- One air-driven link on the back of a therapy glove's finger: it lengthens under pressure to curl the finger and shortens under suction.
- It spans two holders whose faces are 16 mm apart at rest, when it is curled by 6°, and 14.6 mm when it is straight. Cloth of fixed length lies 12 mm below its axis and hinges 13 mm below.
- Beyond each face, its end goes over an 8.7 mm stub. A clamping ring of 9.6 mm bore sits 1.95 to 2.25 mm in, then a groove of 11 mm diameter runs to a stop at 3.25 mm.
- Neighbouring rows run as close as 22 mm, axis to axis.
- Travel: straight to 38°, which changes the axis length by 8.6 mm.
- Air at 105 kPa, 120 at most, and −60 kPa. At least 0.1 N m must be left at the hinge in full curl.
- About 146,000 cycles a year.
- 1,000,000 needed a year.

The hinge needs 0.1 N m after the part has bent itself, so area and softness both count. Crests 19 mm across leave 3 mm between rows 22 mm apart. With 9.6 mm roots the effective area is 153 mm², so 105 kPa gives 16 N and, over 13 mm, 0.21 N m. I estimate that 0.13 N m is left in full curl.

Four folds at 4 mm pitch fill the 16 mm. Each has about 11 mm of wall along its profile, so the 8.6 mm of travel comes more from unfolding than from stretching. The wall is 0.6 mm, with round crests and roots to spread the bending.

TPU of 85 Shore A is injected round a core and stripped off; the 8.4 mm neck must pass 17.8 mm, a stretch of 112%. Blowing would thin the crests. Each neck grips its 8.7 mm stub and ends in a 10.8 mm bead that lies behind the clamping ring. Fatigue life is still to be tested.

CAD program (CadQuery, mm):

```python
"""Bellows as moulded, along y about its middle; its folds end at y = -8 and y = 8, and these ends meet the holders' faces."""

import math
import cadquery as cq

CREST_R, NECK_R, BELLOWS_WALL = 9.5, 4.8, 0.6
FOLD = 4
FOLDS = 4
CREST_ROUND, ROOT_ROUND = 0.85, 0.4  # a fold has 10.9 of wall; under pressure its group arches, and its outer side opens nearly flat
NECK_L, BEAD_R, BEAD_L = 3.2, 5.4, 0.8


def fold_runs(folds, wall):
    """The arcs round roots and crests, so far inside the skin; each is its start, middle and end, as (radius, place on the axis)."""
    root, crest = NECK_R + ROOT_ROUND, CREST_R - CREST_ROUND
    flank = math.atan2(FOLD / 2, crest - root) - math.asin((ROOT_ROUND + CREST_ROUND) / math.hypot(FOLD / 2, crest - root))
    runs = []
    for k in range(2 * folds + 1):
        first, last = -(k > 0), int(k < 2 * folds)
        turns = [(math.pi / 2 - flank) * turn for turn in (first, (first + last) / 2, last)]
        centre, radius = (crest, CREST_ROUND - wall) if k % 2 else (root, -ROOT_ROUND - wall)
        at = FOLD * (k - folds) / 2
        runs.append([(centre + radius * math.cos(turn), at + abs(radius) * math.sin(turn)) for turn in turns])
    return runs


def bellows_body(folds, inside=False, run_out=1):
    """The solid within a bellows' outer or inner face, along y; the room inside runs out past each open neck."""
    half = FOLD * folds / 2
    if inside:
        neck = [(NECK_R - BELLOWS_WALL, NECK_L + run_out)]
    else:
        neck = [(NECK_R, NECK_L - BEAD_L), (BEAD_R, NECK_L - BEAD_L), (BEAD_R, NECK_L)]
    end = half + neck[-1][1]

    profile = cq.Workplane("XY").moveTo(0, -end)
    for r, s in neck[::-1]:
        profile = profile.lineTo(r, -half - s)
    for start, middle, stop in fold_runs(folds, BELLOWS_WALL * inside):
        profile = profile.lineTo(*start).threePointArc(middle, stop)
    for r, s in neck:
        profile = profile.lineTo(r, half + s)
    return profile.lineTo(0, end).close().revolve(360, (0, 0, 0), (0, 1, 0))


result = bellows_body(FOLDS).cut(bellows_body(FOLDS, inside=True))
```
